You design the top of a swinging door that closes a round guard.

Datum: the pivot axis; angles anticlockwise from above, door shut facing 180 degrees.

- Pivot: a sleeve 110 mm across, between two plastic collars 2.5 mm apart. Allow 0.8 mm on the diameter for swelling.
- Door skirt: inner radius 203 mm, 156 mm wide, hangs from the plate's outer edge.
- Roller stud: 5.9 mm spigot at radius 128, 86 degrees.
- Spring post: 5.9 mm spigot at radius 110, -88 degrees.
- Fixed post: 8 mm across, stands through the plate's plane at radius 78, -25 degrees. It must stop the door when shut and after 58 degrees.

The door opens 56 degrees clockwise. Then a spindle 130 mm across stands at radius 160, 180 degrees, and must be clear. Spring and roller pull with up to 35 N. Coolant; 300 a year.

Everything here lies in one plane, so it is a laser-cut blank of 2 mm 304. That leaves 0.25 mm on each face between the collars, and it welds to skirt, stud and post.

The ring round the pivot has a bore of 110.8 mm and an outer radius of 90 mm. The spindle comes within 160 - 65 = 95 mm, so 5 mm remains. The leaf spreads from the pivot at 58 degrees, 29 to each side. When open, its edge is 56 - 29 = 27 degrees from the spindle: 160 x sin 27° = 72.6 mm from its axis, against 65. A leaf at full width from the ring outwards would hit it. Further out it is 156 mm wide, like the skirt.

A 32 mm arm carries the roller stud and a 24 mm ear the spring post. A curved slot, 10 mm wide, runs over the fixed post and stops the door at both ends.

CAD program (CadQuery, mm):

```python
"""Door top."""

import math
import cadquery as cq

STOUT_SHEET = 2
DOOR_R = 203
DOOR_W = 156
DOOR_EYE_R, DOOR_SECTOR = 90, 58  # ring round the pivot; angle at which the leaf spreads from it
DOOR_SWING, DOOR_SPARE = 56, 2  # working swing; further to its stop
DOOR_RING_SLEEVE = 110
DOOR_RING_PLAY = 0.8
LEVER_R, LEVER_ANGLE, LEVER_W = 128, 86, 32  # roller on the shut door
POST_D = 8
POST_SPIGOT = 6
STOP_POST_R, STOP_POST_ANGLE = 78, -25
SPRING_POST_R, SPRING_POST_ANGLE, SPRING_EAR_W = 110, -88, 24  # on an ear of the shut door


def polar(r, angle):
    return r * math.cos(math.radians(angle)), r * math.sin(math.radians(angle))


def pair(span):
    return -span / 2, span / 2


ROLLER_AT = polar(LEVER_R, LEVER_ANGLE)
SPRING_POST_AT = polar(SPRING_POST_R, SPRING_POST_ANGLE)

slot_w = POST_D + 2
spare = math.degrees((slot_w - POST_D) / 2 / STOP_POST_R)

top = (
    cq.Workplane("XY")
    .polyline([(0, 0), *[polar(2 * DOOR_R, 180 + angle) for angle in pair(DOOR_SECTOR)]])
    .close()
    .extrude(STOUT_SHEET)
    .intersect(cq.Workplane("XY").rect(4 * DOOR_R, DOOR_W).extrude(STOUT_SHEET))
    .intersect(cq.Workplane("XY").circle(DOOR_R).extrude(STOUT_SHEET))
    .union(cq.Workplane("XY").circle(DOOR_EYE_R).extrude(STOUT_SHEET))
)
for reach, angle, width in ((LEVER_R, LEVER_ANGLE, LEVER_W), (SPRING_POST_R, SPRING_POST_ANGLE, SPRING_EAR_W)):
    top = top.union(
        cq.Workplane("XY")
        .center(*polar(reach / 2, angle))
        .slot2D(reach + width, width, angle)
        .extrude(STOUT_SHEET)
    )
top = (
    top.edges("|Z")
    .filter(lambda e: abs(math.hypot(e.Center().x, e.Center().y) - DOOR_EYE_R) < 0.01 and abs(e.Center().y) > 1)
    .fillet(10)
)

start = STOP_POST_ANGLE + spare
end = STOP_POST_ANGLE + DOOR_SWING + DOOR_SPARE - spare
middle = (start + end) / 2
inner, outer = STOP_POST_R - slot_w / 2, STOP_POST_R + slot_w / 2
track = (
    cq.Workplane("XY")
    .moveTo(*polar(inner, start))
    .threePointArc(polar(inner, middle), polar(inner, end))
    .tangentArcPoint(polar(outer, end), relative=False)
    .threePointArc(polar(outer, middle), polar(outer, start))
    .tangentArcPoint(polar(inner, start), relative=False)
    .close()
    .extrude(STOUT_SHEET)
)

result = (
    top.cut(cq.Workplane("XY").circle((DOOR_RING_SLEEVE + DOOR_RING_PLAY) / 2).extrude(STOUT_SHEET))
    .cut(track)
    .cut(cq.Workplane("XY").pushPoints([ROLLER_AT, SPRING_POST_AT]).circle(POST_SPIGOT / 2).extrude(STOUT_SHEET))
)
```
